On the front of a robot's vertical arm sits a sheet metal instrument box, and beside it a bracket that pulls a cable chain. Both need a firm base on the arm.

Datum: the centre of a 22 mm hose hole in the arm's front face, which is 40 mm wide.

- Six hoses of up to 6 mm and four thin leads turn into that hole from the box and must not chafe.
- The box slips over the base. Inside it is 47.6 mm wide and about 110 mm high. Its sides are held by M4 screws 40 mm above and below the datum, 7 mm in front of the arm. On one side the same two screws also hold the chain's bracket.
- A sensor junction sits on the base 41 mm above the datum, on two M3 screws 12 mm apart.
- The chain pulls up or down with up to 40 N, 86 mm beside the arm's centre.
- The arm has an 11 mm groove down its middle.
- Yearly need: 600.

The base needs threads in its front and both sides, which rules out sheet. It is milled from 6061 plate: 47.4 x 96 x 12 mm. The width leaves 0.1 mm a side in the box, so the side screws clamp the sheet without bending it.

At 12 mm thick, the side threads, 7 mm from the arm, have metal all round. They are four blind M4 holes, 10 mm deep. Two M3 threads near the top take the junction.

A slot 28 mm wide and 50 mm high goes through the middle. It is larger than the 22 mm hole behind it, so the lines have room to curve in. On a sharp rim the lines would chafe where they lean, so the slot's front rim has a 2 mm radius. Both rims of the arm's hole need a 1 mm radius as well: the front one, with the corners where the groove cuts it, and the one inside the hollow arm, where the lines turn down. This is asked of the arm's designer; without it the lines can still chafe there.

Four sunk M4 screws hold the block to the arm, 28 mm apart across and 56 mm apart in height. That puts them outside the arm's groove and clear of the slot. The chain's 40 N × 86 mm = 3.4 N m is little for that pattern.

CAD program (build123d, mm):

```python
"""Box block. The origin is the brief's datum; x runs across the arm, y up, and z forward out of the arm's front face."""

from functools import cache
from typing import NamedTuple
from build123d import *

UP, DOWN, RIGHT, LEFT, BACK, FRONT = (0, 0, 1), (0, 0, -1), (1, 0, 0), (-1, 0, 0), (0, 1, 0), (0, -1, 0)
PITCH = {3: 0.5, 4: 0.7, 5: 0.8, 6: 1, 8: 1.25, 10: 1, 12: 1.75, 14: 1.5, 16: 1.5, 20: 1.5}
CLEARANCE = {3: 3.4, 4: 4.5, 5: 5.5, 6: 6.6, 8: 9}
COUNTERBORE = {3: 6.5, 4: 8, 5: 9.5, 6: 11, 8: 14}
THIN = 1.21
LEAD_IN = 0.5
ARM_X = -283
ARM_Y = -87
ARM_H = -346
ARM_DEEP = 60
GAUGE_BOX = (50, 113, 59)
GAUGE_H = 480.5
BOX_BLOCK = (47.4, 96, 12)
SLOT_RIM = 2  # radius of the hose slot's front rim
JUNCTION = (40, 10, 11)
END_PLATE, WRIST_FLANGE = (84, 62, 22), (44, 62, 10)
CYLINDER_LONG = 64
PIVOT_DROP = 53
TOOL_PLATE = (42, 96, 12)
ARM_FRONT = ARM_Y - ARM_DEEP / 2
CYLINDER_H = ARM_H - END_PLATE[2] - WRIST_FLANGE[2] - CYLINDER_LONG
SEAT_Z = TOOL_PLATE[1] / 2 + PIVOT_DROP - CYLINDER_H  # sets the whole robot's lowest point at height 0; it has no effect on this part's shape


def at(x, y, h, up=UP, along=RIGHT):
    """The place of a piece whose own z points `up` and whose own x points `along`."""
    return Location(Plane((x, y, SEAT_Z + h), along, up))


def point(place, *xyz):
    return (place * Pos(*xyz)).position


def heading(place, way):
    return point(place, *way) - place.position


def grid(xs, ys, z=0):
    return [(x, y, z) for x in xs for y in ys]


def both(size):
    return (-size / 2, size / 2)


class Holes(NamedTuple):
    """Like holes that start at `spots` and go `way`. Kind: drill, tap, ream or bore; sink: the depth of a counterbore for `screw`."""
    d: float
    spots: list
    depth: float
    way: tuple = DOWN
    kind: str = "drill"
    blind: bool = False
    sink: float = 0
    screw: int = 0
    fine: float = 0

    @property
    def pitch(self):
        return (self.fine or PITCH[self.d]) if self.kind == "tap" else 0

    @property
    def core(self):
        """The diameter that is drilled."""
        return round(self.d - (0.2 if self.kind == "ream" else self.pitch), 1)

    @property
    def run_out(self):
        """How far a blind hole is drilled past its thread or seat."""
        return 3 * self.pitch or 1


def clear(screw, spots, depth, way=DOWN, sink=0):
    return Holes(CLEARANCE[screw], spots, depth, way, sink=sink, screw=screw)


def tapped(screw, spots, depth, way=DOWN, blind=False):
    return Holes(screw, spots, depth, way, "tap", blind, screw=screw)


def carried(holes, places, onto, shift):
    """The spots of a hole pattern, `shift` further along the holes, and their direction, as the piece at `onto` sees them."""
    moves = [onto.inverse() * place for place in places]
    tidy = lambda v: tuple(round(c, 3) + 0.0 for c in v)
    return [tidy(point(move, *(Vector(spot) + Vector(holes.way) * shift))) for move in moves for spot in holes.spots], tidy(heading(moves[0], holes.way))


def under(holes, places, onto, depth, blind=False, gap=0):
    """The threads that take the screws of `holes`."""
    spots, way = carried(holes, places, onto, holes.depth + gap)
    return tapped(holes.screw, spots, depth, way, blind)


def rod(d, z0, z1, mode=Mode.ADD):
    with Locations((0, 0, (z0 + z1) / 2)):
        Cylinder(d / 2, abs(z1 - z0), mode=mode)


def drill(*patterns):
    """Cuts hole patterns. A blind one is drilled a little deeper, and ends in the drill's point; a seat has a lead-in."""
    for holes in patterns:
        with Locations(*[Plane(spot, z_dir=holes.way) for spot in holes.spots]):
            rod(holes.d, 0, holes.depth, Mode.SUBTRACT)
            if holes.sink:
                rod(COUNTERBORE[holes.screw], 0, holes.sink, Mode.SUBTRACT)
            if holes.kind in ("ream", "bore"):
                with Locations((0, 0, LEAD_IN / 2)):
                    Cone(holes.d / 2 + LEAD_IN, holes.d / 2, LEAD_IN, mode=Mode.SUBTRACT)
            if holes.blind:
                rod(holes.core, 0, holes.depth + holes.run_out, Mode.SUBTRACT)
                with Locations((0, 0, holes.depth + holes.run_out + 0.15 * holes.core)):
                    Cone(holes.core / 2, 0, 0.3 * holes.core, mode=Mode.SUBTRACT)


box_block = at(ARM_X, ARM_FRONT, GAUGE_H, FRONT)
junction = box_block * Pos(0, 41, BOX_BLOCK[2])
gauge_box = at(ARM_X, ARM_FRONT - GAUGE_BOX[2], GAUGE_H, BACK, LEFT)
BOX_BLOCK_HOLES = clear(4, grid(both(28), both(56), BOX_BLOCK[2]), BOX_BLOCK[2], sink=6.5)
JUNCTION_HOLES = clear(3, grid(both(12), [0], JUNCTION[2]), JUNCTION[2], sink=4)
BOX_SIDE_HOLES = [clear(4, [(side * GAUGE_BOX[0] / 2, y, GAUGE_BOX[2] - 7) for y in both(80)], THIN, (-side, 0, 0)) for side in (-1, 1)]
BOX_BLOCK_PLAY = (GAUGE_BOX[0] - BOX_BLOCK[0]) / 2 - THIN
BOX_BLOCK_CUTS = [BOX_BLOCK_HOLES, under(JUNCTION_HOLES, [junction], box_block, 7, blind=True),
                  *[under(holes, [gauge_box], box_block, 10, blind=True, gap=BOX_BLOCK_PLAY) for holes in BOX_SIDE_HOLES]]


def hose_slot():
    with BuildSketch() as slot:
        SlotOverall(50, 28, rotation=90)
    return slot.sketch


@cache
def make_box_block():
    with BuildPart() as pad:
        with BuildSketch():
            RectangleRounded(*BOX_BLOCK[:2], 2)
        extrude(amount=BOX_BLOCK[2])
        extrude(hose_slot(), BOX_BLOCK[2], mode=Mode.SUBTRACT)
        fillet(pad.faces().sort_by(Axis.Z)[-1].inner_wires()[0].edges(), SLOT_RIM)  # the hoses and leads lean on it
        drill(*BOX_BLOCK_CUTS)
    return pad.part


result = make_box_block()
```
